Where a hot quartz tube leaves a split furnace, soft ceramic fibre collars close the gap round it. Each half collar needs a guard against knocks and fingers. The datum is the tube's axis at the outer face of the furnace's side wall, in mm.

- The half collar is 124 wide, reaches 61 from the axis and is 21 thick. Its outer edges are chamfered by 1. Its flat side lies in the plane where lid and base meet.
- The tube is 50 across, and the collar's bore 54.
- M4 nuts in the wall lie 48 to each side of the axis and 48 away from the parting plane. Steel spacers in the collar, 21 long, take the screws' force.
- The fibre halves must meet before any metal does when the lid shuts.
- Outer surfaces should stay under 70 °C.
- There is room for 78 from the axis and 90 out from the wall.
- With two tube exits and two halves at each, 300 furnaces need 1,200 a year.

The fibre crumbles when touched, so a folded cap of 1 mm DC01 encloses it on the face and three sides. The fourth side, at the parting plane, stays open so that the two fibre halves can press together. There the steel stops 1 mm short of the plane, which leaves 2 mm between the two caps with the lid shut.

The side flanges are 22 mm deep, the collar's 21 mm plus the sheet. Their edges reach the wall and leave no gap.

Heat decides the cut-out. Its radius is 50 mm against the tube's 25 mm, so the painted steel stays 25 mm from the hot glass all round, with 23 mm of that bare fibre. With the cap alone, a finger would reach this fibre and the glass, so each half also has a half-round cage of 1 mm perforated stainless steel with 5 mm holes, held by two tabs under the cap's screws. Its radius is 55 mm, so it stands on the cap's face. It reaches from the cap to 88 mm from the wall, its end stops 8 mm from the glass, too little for a finger, and it too ends 1 mm short of the parting plane. The cage is a piece of its own, laser-cut, rolled and tack-welded, and stays unpainted. The program draws cap and cage as one solid, as they stand once screwed on, but each is cut from its own sheet. The surface temperature of cap and cage is still to be measured.

The gland on the tube begins 93 mm from the wall at the inlet, 5 mm beyond the cage. At the outlet it begins at 102 mm, and through the 14 mm between them a finger still reaches the glass. The room ends at 90 mm, so the cage can't close this gap. The outlet gland's designer is asked to lengthen its sleeve by 9 mm towards the furnace, which leaves 5 mm there too.

The cap's cut-out leaves only 12 to 13 mm of face at the middle of the long side and beside the parting plane. The two 4.5 mm screw holes follow the nuts in the wall and lie in the corners, where the sheet is widest. Laser cutting and folding need no tool of their own for 1,200 a year, and powder coating finishes it.

CAD program (CadQuery, mm):

```python
"""Collar cover with its finger cage."""

import cadquery as cq

SIDES = (-1, 1)
CLEAR = {3: 3.4, 4: 4.5, 5: 5.5}
THIN = 1
PROUD = 1  # the fibre stands this far over each rim; its faces are rubbed down at fitting until they meet
NOTCH_R = 50
COLLAR_W, COLLAR_H, COLLAR_T = 124, 61, 21
COLLAR_SCREW = 48
COLLAR_HOLES = [(s * COLLAR_SCREW, -COLLAR_SCREW) for s in SIDES]
CAGE_R, CAGE_END, CAGE_MOUTH_R = 55, 88, 33  # its end lies so far from the wall; its mouth is 8 clear of the glass
CAGE_HOLE, CAGE_ROWS, CAGE_ANGLES = 5, range(30, 79, 8), range(-81, 82, 9)
TAB_W, TAB_R = 12, 74  # the tabs end so far from the axis


def block(w, d, h, front):
    """A block on z = 0, centred in x, that runs back from y = front."""
    return cq.Workplane("XY", origin=(0, front, 0)).box(w, d, h, centered=(True, False, False))


high, deep = COLLAR_H + THIN - PROUD, COLLAR_T + THIN
wide = COLLAR_W + 2 * THIN
front = -PROUD - high

# top with the side flanges, which stop short of the front bend
sides = (
    block(wide, high - 2 * THIN, deep, front + 2 * THIN)
    .edges("|Y and >Z")
    .fillet(2 * THIN)
    .cut(
        block(COLLAR_W, high - 2 * THIN, COLLAR_T, front + 2 * THIN)
        .edges("|Y and >Z")
        .fillet(THIN)
    )
)

# top with the front flange, between the side bends
nose = (
    block(wide - 4 * THIN, high, deep, front)
    .edges("|X and >Z and <Y")
    .fillet(2 * THIN)
    .cut(
        block(wide - 4 * THIN, high - THIN, COLLAR_T, front + THIN)
        .edges("|X and >Z and <Y")
        .fillet(THIN)
    )
)

# the front flange runs on over the corners
part = sides.union(nose).union(block(wide, THIN, deep - 2 * THIN, front))

part = part.cut(cq.Workplane("XY").circle(NOTCH_R).extrude(deep))
part = part.cut(cq.Workplane("XY").pushPoints(COLLAR_HOLES).circle(CLEAR[4] / 2).extrude(deep))

# the cage, of bare stainless steel: half a tube that stands on the cap, with a ring at its end
cage = (
    cq.Workplane("XY", origin=(0, 0, deep))
    .circle(CAGE_R)
    .extrude(CAGE_END - deep)
    .cut(cq.Workplane("XY").circle(CAGE_R - THIN).extrude(CAGE_END - THIN))
    .cut(cq.Workplane("XY").circle(CAGE_MOUTH_R).extrude(CAGE_END))
    .cut(block(3 * CAGE_R, 2 * CAGE_R, CAGE_END, -PROUD))
)
row = cq.Workplane("XZ").pushPoints([(0, z) for z in CAGE_ROWS]).circle(CAGE_HOLE / 2).extrude(CAGE_R + THIN)
for angle in CAGE_ANGLES:
    cage = cage.cut(row.rotate((0, 0, 0), (0, 0, 1), angle))

# its tabs lie under the heads of the cap's screws
for s in SIDES:
    tab = block(TAB_W, TAB_R - CAGE_R + THIN / 2, THIN, -TAB_R)
    cage = cage.union(tab.rotate((0, 0, 0), (0, 0, 1), 45 * s).translate((0, 0, deep)))
cage = cage.cut(cq.Workplane("XY").pushPoints(COLLAR_HOLES).circle(CLEAR[4] / 2).extrude(CAGE_END))

# made apart, but drawn as one solid, as they stand once screwed on
part = part.union(cage)

result = part
```
